The coved strip below a dresser's worktop returns along the left side to the wall. This is that return.

Datum: rear of the carcass, outer face of its side panel, underside of the worktop; distances run forward, outward and down.

- At the carcass's front corner, 400 forward, it meets a front strip at a right angle. That strip is 90 high and stands out 47, and its section must carry on round the corner. The two are glued together there, and the front strip is itself glued to the worktop, on dowels 420 forward.
- Two 8 mm dowels from the worktop reach 19 down, at 316 and 380 forward, 20 outward.
- A 4.2 screw comes through a lengthwise slot in the side panel, 115 forward and 22 down, and projects 19.
- Worktop and side panel both swell and shrink in depth, about 1.1% over a year.
- The finished worktop is lowered over the carcass with this strip attached.
- The rear end stands at the wall.
- 500 a year.

The strip's grain runs front to back, so it keeps its length while the worktop and side change depth. I therefore glue it only near the front, at the mitre and on two dowels 64 apart. From the front strip's dowels to the rear one of these two is 104, where the yearly movement is 1.1. The rear is just held up by the screw. From there to the nearer dowel is 201, which moves 2.2, and the slot lets the screw follow.

It is pine, sawn from the same profiled stock as the front strip. The front end is mitred and the rear end cut square for the wall, so the length grows from about 400 at its back to 447 outside.

The screw's pilot is 20 deep, where the section is 33 thick, so it can't break into the hollow. The back stands 0.5 off the side panel, with a 3 mm chamfer below to guide it down.

The part in FreeCAD (millimetres):

```python
"""Worktop moulding left."""

from math import asin, cos, sin, sqrt

import FreeCAD as App
import Part
from FreeCAD import Vector

BASE_D = 400
T = 18  # boards and fronts
MOULD_H, MOULD_OUT, COVE_R, BEAD_R, FILLET_H, FILLET_OUT = 90, 47, 100, 5, 5, 10
COVE_Z, COVE_OUT = FILLET_H + BEAD_R - MOULD_H, FILLET_OUT + BEAD_R
LIP_Z = COVE_Z + sqrt(COVE_R**2 - (COVE_R + COVE_OUT - MOULD_OUT) ** 2)
MOULD_DOWEL_OUT = 20
MOULD_DOWEL_IN = (20, 84)
MOULD_SCREW_Y, MOULD_SCREW_Z = -115, -22  # holds the rear end up; set only snug, to slide in its slot
MOULD_PLAY, MOULD_LEAD = 0.5, 3  # room and lead-in behind, so that the glued frame drops over the carcass
DOWEL_D = 8
EDGE_HOLE = 20
KNOB_THREAD = 4
SCREWS = {
    "Block screw": ("WOOD", 4, 60), "Fitting screw": ("WOOD", 3.5, 16), "Drawer screw": ("WOOD", 3, 30),
    "Plate screw": ("WOOD", 3, 20), "Clip screw": ("WOOD", 3, 16), "Runner screw": ("WOOD", 4, 12),
    "Floor screw": ("TAPPING", 4.2, 50), "Moulding screw": ("TAPPING", 4.2, 38), "Back screw": ("TAPPING", 3.5, 16),
    "Hinge screw": ("WOOD", 3.5, 30), "Bracket screw": ("TAPPING", 4.2, 16), "Glide screw": ("WOOD", 3, 20),
    "Knob screw": ("ISO7045", KNOB_THREAD, 30)}
WASHER_T = 1
PILOT = {3: 2, 3.5: 2.3, 4: 2.8, 4.2: 2.8}
LEFT = -1


def moulding_profile():
    """Across the moulding, with the carcass's face and the top's underside through the origin."""
    bead, lip = Vector(0, -FILLET_OUT, FILLET_H - MOULD_H), Vector(0, -MOULD_OUT, LIP_Z)
    half = asin((LIP_Z - COVE_Z) / COVE_R) / 2
    cove = Vector(0, -COVE_OUT, COVE_Z)
    cove_mid = Vector(0, -COVE_OUT - COVE_R + COVE_R * cos(half), COVE_Z + COVE_R * sin(half))
    bead_mid = Vector(0, -FILLET_OUT - BEAD_R / sqrt(2), COVE_Z - BEAD_R / sqrt(2))
    straight = Part.makePolygon([
        bead,
        Vector(0, -FILLET_OUT, -MOULD_H),
        Vector(0, -MOULD_PLAY - MOULD_LEAD, -MOULD_H),
        Vector(0, -MOULD_PLAY, -MOULD_H + MOULD_LEAD),
        Vector(0, -MOULD_PLAY, 0),
        Vector(0, -MOULD_OUT, 0),
        lip,
    ])
    arcs = [Part.Arc(lip, cove_mid, cove).toShape(), Part.Arc(cove, bead_mid, bead).toShape()]
    return Part.Face(Part.Wire(straight.Edges + arcs))


def moulding(length):
    """A length along x; the end at x = 0 is square, the other is mitred."""
    over = 2 * MOULD_OUT
    corners = [Vector(length, 0, 0), Vector(length + over, -over, 0), Vector(length + over, 0, 0)]
    mitre = Part.Face(Part.makePolygon(corners + corners[:1])).extrude(Vector(0, 0, -MOULD_H))
    return moulding_profile().extrude(Vector(length + over, 0, 0)).cut(mitre)


hand = LEFT
depth = BASE_D

dowel_holes = [
    Part.makeCylinder(DOWEL_D / 2, EDGE_HOLE, Vector(hand * (y - depth), -MOULD_DOWEL_OUT, 0), Vector(0, 0, -1))
    for y in MOULD_DOWEL_IN
]

# Pilot hole for a screw whose head stands so far above the face.
_, screw_d, screw_length = SCREWS["Moulding screw"]
pilot = Part.makeCylinder(
    PILOT[screw_d] / 2,
    round(screw_length - (T + WASHER_T) + 1),
    Vector(hand * MOULD_SCREW_Y, -MOULD_PLAY, MOULD_SCREW_Z),
    Vector(0, -1, 0),
)

result = moulding(depth).cut(dowel_holes + [pilot])
Part.show(result)
```
